Needed 200,000 times a year, this is the front half of a vacuum actuator's can, open to the air inside and exposed to salt spray at up to 125 °C. From its front face, a 13 mm ball that guides a 6 mm rod is centred 3 mm back and swings 5 degrees, two studs with 6.4 mm knurled necks sit 20 mm either side of the axis through a 52 mm plate lying on the floor, and a rear cover of 1 mm sheet stands on a face at 26.5 mm with a rim 68.4 mm across, its flange's back at 29.1 mm, trapping a 2 mm rubber bead of 31.6 mm mean radius. The cover must stay on against 149 N from a spring, the chamber must breathe about 31 cm³ a stroke and drain downwards, square to the line of the studs, and in front there is a 15 mm hole, 3.8 mm deep, for anything that projects.

A round cup with a flange suits deep drawing from 1 mm DC01, pierced after the draw and zinc plated. The ball's seat is drawn into the floor as a cone sloping at 60 degrees. It projects 2.7 mm, inside the 3.8 mm allowed. The 9 mm hole in it leaves the rod about 1 mm clear at 5 degrees.

The wall is 57 mm inside, and its rounded corner leaves the floor flat out to 26 mm radius, just enough for the plate. The stud holes are 6.3 mm, so the knurls bite.

The flange carries both bead and cover. Its lip stands upright until the cover is in, centres the rim with 0.3 mm to spare all round, and is then rolled inwards over the cover's flange. This closes the can without screws. A 3 mm hole at the lowest point of the wall serves as vent and drain.

The part in CadQuery (millimetres):

```python
"""Front shell."""

import cadquery as cq
from math import cos, radians, sin, tan

CLOCK = radians(45)  # with the can mounted, the x axis is turned so far from the vertical
STUD_Y = (20, -20)  # the studs lie level with the rod
STUDS = [(y * sin(CLOCK), y * cos(CLOCK)) for y in STUD_Y]
CAN_T = 1
CAN_R, FLANGE_BEND, CRIMP_R, LIP_R = 29, 1.5, 35, 31
RUBBER_GAP = 1.6
SHELL_FLANGE = 26
COVER_FLANGE = SHELL_FLANGE + CAN_T + RUBBER_GAP
LIP = COVER_FLANGE + CAN_T
SOCKET_R, SOCKET_DEPTH, SOCKET_SLOPE, ROD_HOLE = 6.65, 2.7, radians(60), 9  # conical seat for the guide; the rod swings clear of the hole
VENT_D, VENT_Z = 3, 12
VENT_WAY = cq.Vector(-cos(CLOCK), sin(CLOCK), 0)  # straight down
FLOOR = CAN_T / 2
SHELL = [(0, FLOOR - SOCKET_DEPTH), (SOCKET_R - SOCKET_DEPTH / tan(SOCKET_SLOPE), FLOOR - SOCKET_DEPTH, CAN_T), (SOCKET_R, FLOOR, 1.5),
         (CAN_R, FLOOR, 3), (CAN_R, SHELL_FLANGE, FLANGE_BEND), (CRIMP_R, SHELL_FLANGE, CAN_T)]
ROLLED_LIP = [(CRIMP_R, LIP, FLANGE_BEND + CAN_T), (LIP_R, LIP)]
STUD_HOLE = 6.3


def section(rows, thickness):
    """Half section of a round piece of even thickness."""
    points = [cq.Vector(row[0], row[1], 0) for row in rows]
    ways = [(b - a).normalized() for a, b in zip(points, points[1:])]
    bends = [row[2] * tan(u.getAngle(v) / 2) for row, u, v in zip(rows[1:-1], ways, ways[1:])]
    setbacks = [0, *bends, 0]

    # straight runs between the bends, on either face of the sheet
    left, right = [], []
    for i, way in enumerate(ways):
        start = points[i] + way * setbacks[i]
        end = points[i + 1] - way * setbacks[i + 1]
        side = cq.Vector(-way.y, way.x, 0) * (thickness / 2)
        left.append(((start + side).toTuple()[:2], (end + side).toTuple()[:2]))
        right.insert(0, ((end - side).toTuple()[:2], (start - side).toTuple()[:2]))

    wall = cq.Workplane("XZ").moveTo(*left[0][0]).lineTo(*left[0][1])
    for start, end in left[1:]:
        wall = wall.tangentArcPoint(start, relative=False).lineTo(*end)
    wall = wall.lineTo(*right[0][0]).lineTo(*right[0][1])
    for start, end in right[1:]:
        wall = wall.tangentArcPoint(start, relative=False).lineTo(*end)
    return wall.close()


shell = section(SHELL + ROLLED_LIP, CAN_T).revolve(360, (0, 0, 0), (0, 1, 0))
rod_hole = cq.Workplane("XY").circle(ROD_HOLE / 2).extrude(LIP, both=True)
stud_holes = cq.Workplane("XY").pushPoints(STUDS).circle(STUD_HOLE / 2).extrude(LIP, both=True)
vent = (  # vent and drain
    cq.Workplane(cq.Plane(origin=VENT_WAY * CAN_R + cq.Vector(0, 0, VENT_Z), xDir=(0, 0, 1), normal=VENT_WAY))
    .circle(VENT_D / 2)
    .extrude(2 * CAN_T, both=True)
)

result = shell.cut(rod_hole).cut(stud_holes).cut(vent)
```
